Housing of a wall-mounted mains fan; it covers the electronics and carries the fan head in front. Datum: bottom centre of its open back; x across, y up, z off the wall, in mm.

- Back cover 118.4 × 239.4 at z 0. Its six screw seats: x ±50, y 40, 150, 220, at z 30, 44, 44; 3.5 tapping screws.
- Key panel 118.5 × 125.5 × 2 on a 2 mm mask; face centre y 64, z 58, facing 14° down; 86 × 100 board behind.
- Head hinge: 6 mm pin along x at y 213.5, z 142.5; hub 46.7 wide; pin has 53.7 between head and clip.
- The head's 36 mm column leans forward 16.5° to 42°; the housing stops it against 16 Nm.
- Catch 17.6 × 16 slides along z at y 198.5; its 11.8 mm spring seats at z 66 with 282 N.
- Cord grommet, 9 mm neck: right side, y 68, z 8.5.
- Head load 160 N; must resist fire; 30,000 a year.

Mains parts inside call for flame-retardant ABS, and at 30,000 a year one moulding can be body, sloping console and arm together. The core draws out of the open back, so walls are 2.5 mm, 3 mm in the arm, with about 1° of draft.

The arm ends in two flat cheeks, 47 mm apart inside and 2.95 mm thick at the pin, with 6.25 mm holes made by slides. At the upper stop the column bears on the arm's roof about 21 mm from the pin: 16 Nm / 0.021 m = 760 N. The catch's spring pushes the hub the same way with 282 N, so the pin carries about 1040 N, or 29 MPa on each cheek's hole; such ABS yields at about 40 MPa.

The catch slides in a pocket with 2.2 mm walls, tied to roof and floor by two webs, because its spring pushes on the pocket's floor. A small peg there centres the spring.

The panel lies in a recess 4 mm deep, with a window for the board. Six bosses meet the cover's seats, and the grommet slips into a notch open to the back.

CAD program (FreeCAD, mm):

```python
"""Base shell."""

import FreeCAD as App
import Part
from FreeCAD import Vector
from math import atan2, cos, degrees, radians, sin, tan

WALL, DRAFT, PLAY = 2.5, 1, 0.15
PILOT_L = 2.8
BOSS_L = 7.5
BASE_W, BASE_H, BASE_D, BASE_R, BASE_EDGE = 124, 245, 62, 18, 12
CONSOLE_H, CONSOLE_MID, CONSOLE_SLOPE, CONSOLE_BLEND = 128, 58, 14, 12
ARM_W, ARM_TOP, ARM_WALL, ARM_RISE, ARM_BLEND, ARM_DRAFT, ARM_CORNERS = 59, 243, 3, 16, 7, 1.3, (12, 8)
TILT_OUT, TILT_UP, ARM_TIP_R = 142.5, 213.5, 25  # hinge at the arm's end
CHEEK_R = 13
CHEEK_ROOT = 17
CHEEK_IN = 23.5
CHEEK_OUT = 26.6
TILT_HOLE = 6.25
SPOT_D = 14
TILT = 18
TILT_OVER = 1.5
PAWL_W = 17.6
PAWL_H = 16
PAWL_R = 6
PAWL_DROP, POCKET_BACK, POCKET_DEPTH, POCKET_WALL = 15, 31.5, 45, 2.2  # nose and pocket, from the hinge
TOWERS = {(x, y): high for y, high in ((40, 30), (150, 44), (220, 44)) for x in (-50, 50)}
CORD_Y = 68
CORD_Z = 8.5
GROMMET_NECK = 9
PANEL_W, PANEL_H, PANEL_R, PANEL_T, MASK_T = 118.5, 125.5, 16, 2, 2
BOARD_W = 86
BOARD_H = 100
BOARD_Y = -3
NECK_D = 36


def slope(angle):
    return tan(radians(angle))


PAWL_Y, POCKET_MOUTH = TILT_UP - PAWL_DROP, TILT_OUT - POCKET_BACK
POCKET_FLOOR = POCKET_MOUTH - POCKET_DEPTH
ROOF = ARM_TOP - ARM_WALL - TILT_UP - (TILT_OUT - 11 - BASE_D) * slope(ARM_DRAFT)  # the arm's end stops the tilt: its roof the highest, its floor the lowest
ARM_END = TILT_OUT + ROOF * slope(TILT - TILT_OVER) - NECK_D / 2 / cos(radians(TILT - TILT_OVER))
CONSOLE = App.Placement(Vector(0, CONSOLE_H / 2, CONSOLE_MID), App.Rotation(Vector(1, 0, 0), CONSOLE_SLOPE))
DETENT_SPRING = (11.8, 2)


def peg(d, z0, z1, draft, at):
    """A round boss or hole, d across at z0, that narrows by its draft toward z1."""
    h = z1 - z0
    return Part.makeCone(d / 2, d / 2 - h * slope(draft), h, Vector(*at, z0), Vector(0, 0, 1))


def outline(corners):
    """A closed wire from corners (x, y) or (x, y, radius)."""
    points = [Vector(c[0], c[1], 0) for c in corners]
    bends = []
    for i, corner in enumerate(corners):
        p = points[i]
        if len(corner) == 2:
            bends.append((p, None, p))
            continue
        r = corner[2]
        a = (points[i - 1] - p).normalize()
        b = (points[(i + 1) % len(points)] - p).normalize()
        half = a.getAngle(b) / 2
        middle = p + (a + b).normalize() * (r / sin(half) - r)
        bends.append((p + a * (r / tan(half)), middle, p + b * (r / tan(half))))
    edges = []
    for i, (start, middle, end) in enumerate(bends):
        edges.append(Part.LineSegment(bends[i - 1][2], start).toShape())
        if middle is not None:
            edges.append(Part.Arc(start, middle, end).toShape())
    return Part.Wire(edges)


def side_profile(corners, length, origin):
    """An outline in y and z from the origin, extruded along x."""
    face = Part.Face(outline(corners))
    face.Placement = App.Placement(origin, App.Rotation(Vector(1, 1, 1), 120))
    return face.extrude(Vector(length, 0, 0))


def rounded(w, h, r):
    """A rectangle with round corners."""
    return outline([(-w / 2, -h / 2, r), (w / 2, -h / 2, r), (w / 2, h / 2, r), (-w / 2, h / 2, r)])


def block(w, h, end_w, end_h, depth):
    """A sharp block, w by h at z = 0 and end_w by end_h at z = depth."""
    wedge = Part.makeWedge(-w / 2, 0, -h / 2, -end_h / 2, -end_w / 2, w / 2, depth, h / 2, end_h / 2, end_w / 2)
    return wedge.rotated(Vector(0, 0, 0), Vector(1, 0, 0), 90)


def slab(w, h, r, z0, z1, draft, at=(0, 0)):
    """A rounded block, w by h at z0, that narrows by its draft toward z1."""
    depth = abs(z1 - z0)
    inset = depth * slope(draft)
    if r:
        a, b = w - 2 * r, h - 2 * r
        parts = [block(a, h, a, h - 2 * inset, depth)]
        for turn, x, y in ((0, a / 2, b / 2), (90, -a / 2, b / 2), (180, -a / 2, -b / 2), (270, a / 2, -b / 2)):
            corner = Part.makeCone(r, r - inset, depth, Vector(0, 0, 0), Vector(0, 0, 1), 90)
            parts.append(corner.rotated(Vector(0, 0, 0), Vector(0, 0, 1), turn).translated(Vector(x, y, 0)))
        solid = block(w, b, w - 2 * inset, b, depth).multiFuse(parts).removeSplitter().Solids[0]
    else:
        solid = block(w, h, w - 2 * inset, h - 2 * inset, depth)
    if z1 < z0:
        solid = solid.rotated(Vector(0, 0, 0), Vector(1, 0, 0), 180)
    return solid.translated(Vector(*at, z0))


def rib(a, b, z0, z1, t=1.6):
    """A drafted rib from a to b, t thick at its root z0."""
    run = Vector(*b, 0) - Vector(*a, 0)
    return (
        slab(run.Length, t, 0, z0, z1, 0.5)
        .rotated(Vector(0, 0, 0), Vector(0, 0, 1), degrees(atan2(run.y, run.x)))
        .translated(Vector(*a, 0) + run * 0.5)
    )


def arm_section(z, inset):
    top = ARM_TOP - (z - BASE_D) * slope(ARM_DRAFT) - inset
    bottom = TILT_UP - (ARM_TIP_R - inset) / cos(radians(ARM_RISE)) + (z - TILT_OUT) * slope(ARM_RISE)
    corner = ARM_CORNERS[0] + (ARM_CORNERS[1] - ARM_CORNERS[0]) * (z - BASE_D) / (TILT_OUT - BASE_D) - inset
    section = rounded(ARM_W - 2 * ((z - BASE_D) * slope(ARM_DRAFT) + inset), top - bottom, corner)
    return section.translated(Vector(0, (top + bottom) / 2, z))


def base_form(share):
    """Body, console and arm as one solid: the outside at share 0, the room inside at share 1."""
    w = share * WALL

    def plan(depth):
        return slab(BASE_W - 2 * w, BASE_H - 2 * w, BASE_R - w, 0, depth, DRAFT, (0, BASE_H / 2))

    def console_side(e):
        c = e.CenterOfMass
        return 120 < c.y < 170 and 40 < c.z < 85 and abs(c.x) > 50

    def arm_root(e):
        c = e.CenterOfMass
        return (
            BASE_D - BASE_EDGE + 1 <= c.z <= BASE_D + 1
            and 160 <= c.y <= ARM_TOP + 0.5
            and abs(c.x) < ARM_W / 2 + 1
            and e.Length < ARM_W + 10
        )

    roof = [(-5, 0), (175, 0), (175, 38 - 1.2 * w), (CONSOLE_H - 0.5 - w, 66 - w / 2, CONSOLE_BLEND + w), (CONSOLE_H - 2 - w, 90), (-5, 90)]
    console = side_profile(roof, 2 * BASE_W, Vector(-BASE_W, 0, 0)).common(plan(92))
    console = console.makeFillet(BASE_R - 1 - w, [e for e in console.Edges if console_side(e)])

    arm = Part.makeLoft(
        [arm_section(z, share * ARM_WALL) for z in (BASE_D - BASE_EDGE, TILT_OUT + CHEEK_R + 1 + share)], True, True
    )

    above = Part.makeBox(
        2 * BASE_W,
        CONSOLE_H + 30,
        60,
        Vector(-BASE_W, -(CONSOLE_H + 30) / 2, -share * (PANEL_T + MASK_T + WALL)),
    )
    above.Placement = CONSOLE

    body = plan(BASE_D - w)
    top = max(body.Faces, key=lambda f: f.CenterOfMass.z)
    body = body.makeFillet(BASE_EDGE - w, top.Edges).fuse(arm)
    body = body.makeFillet(ARM_BLEND + share * ARM_WALL, [e for e in body.Edges if arm_root(e)])
    return body.fuse(console).removeSplitter().cut(above)


def console_cut(w, h, r, depth, y=0):
    """What a pocket in the console takes away: its floor lies at depth, its walls run along the mould's pull."""
    floor = Part.Face(rounded(w, h, r))
    floor.Placement = CONSOLE.multiply(App.Placement(Vector(0, y, -depth), App.Rotation()))
    return floor.extrude(Vector(0, 0, depth + 1))


def panel_window():
    return console_cut(BOARD_W + 3, BOARD_H + 3, 5, PANEL_T + MASK_T + WALL + 1, BOARD_Y + 1.3)


def cord_notch():
    r = GROMMET_NECK / 2 + 0.05
    corners = [(CORD_Y - r - 0.6, -1), (CORD_Y + r + 0.6, -1), (CORD_Y + r - 0.2, CORD_Z + r, r - 0.1), (CORD_Y - r + 0.2, CORD_Z + r, r - 0.1)]
    return side_profile(corners, 5, Vector(BASE_W / 2 - WALL - 0.4, 0, 0))


def pawl_pocket(wall=0):
    return slab(PAWL_W + 2 * (PLAY + wall), PAWL_H + 2 * (PLAY + wall), PAWL_R + wall, POCKET_MOUTH, POCKET_FLOOR - 1.4 * wall, 0.5, (0, PAWL_Y))


def clevis_room():
    """The gap at the arm's end in which the neck (the head's column and hub) turns with its stair, the steps that the catch rests on."""
    low, high = PAWL_Y - PAWL_H / 2 - POCKET_WALL - 0.3, TILT_UP + ROOF - 0.4
    neck = slab(2 * CHEEK_IN, 2 * CHEEK_ROOT + 3, 0, TILT_OUT - CHEEK_ROOT, TILT_OUT + 30, -0.5, (0, TILT_UP))
    stair = slab(PAWL_W + 8, high - low, 0, POCKET_MOUTH, TILT_OUT + 30, -0.5, (0, (low + high) / 2))
    return neck.fuse(stair)


def make_base_shell():
    room = base_form(1)
    for side in (-1, 1):  # flat cheeks for the neck
        room = room.cut(slab(10, 2 * CHEEK_ROOT + 2, 0, TILT_OUT - CHEEK_ROOT, TILT_OUT + 30, -0.5, (side * (CHEEK_IN + 5), TILT_UP)))
        web = side * (PAWL_W / 2 + 1.5)  # two webs hold the pawl's pocket between roof and floor
        room = room.cut(rib((web, ARM_TOP), (web, TILT_UP - 2 * ARM_TIP_R), ARM_END, POCKET_FLOOR, 2.5))
    room = room.cut(pawl_pocket(POCKET_WALL))
    for (x, y), high in TOWERS.items():
        room = room.cut(peg(BOSS_L, high, BASE_D - 1, -0.5, (x, y)))
        room = room.cut(rib((x * 1.05, y), (x * 1.25, y), BASE_D, high + 2, 1.9))

    cheek = side_profile(
        [(-CHEEK_ROOT, ARM_END - TILT_OUT), (CHEEK_ROOT, ARM_END - TILT_OUT), (CHEEK_R - 2, CHEEK_R, CHEEK_R - 2), (2 - CHEEK_R, CHEEK_R, CHEEK_R - 2)],
        2 * BASE_W,
        Vector(-BASE_W, TILT_UP, TILT_OUT),
    )
    tip = Part.makeBox(2 * BASE_W, BASE_W, 40, Vector(-BASE_W, TILT_UP - BASE_W / 2, ARM_END)).cut(cheek)

    shell = base_form(0)
    for tool in (room, tip, clevis_room(), pawl_pocket(), panel_window(), cord_notch()):
        shell = shell.cut(tool)
    shell = shell.cut(console_cut(PANEL_W + 2 * PLAY, PANEL_H + 1, PANEL_R, PANEL_T + MASK_T, -0.9))
    shell = shell.fuse(peg(DETENT_SPRING[0] - 2 * DETENT_SPRING[1] - 0.8, POCKET_FLOOR, POCKET_FLOOR + 1.5, 10, (0, PAWL_Y)))  # centres the spring
    for at, high in TOWERS.items():
        shell = shell.cut(peg(PILOT_L + 0.1, high, high + 15, 0.5, at))
    for side in (-1, 1):
        shell = shell.cut(pin_seat(side))
    return shell.removeSplitter()


def pin_seat(side):
    """Pin hole and spot face in one cheek."""
    out = Vector(side, 0, 0)
    hole = Part.makeCylinder(TILT_HOLE / 2, CHEEK_OUT - CHEEK_IN + 0.5, Vector(side * (CHEEK_IN - 0.5), TILT_UP, TILT_OUT), out)
    spot = Part.makeCone(SPOT_D / 2, SPOT_D / 2 + 6, BASE_W - CHEEK_OUT, Vector(side * CHEEK_OUT, TILT_UP, TILT_OUT), out)
    return hole.fuse(spot)


result = make_base_shell()
Part.show(result)
```
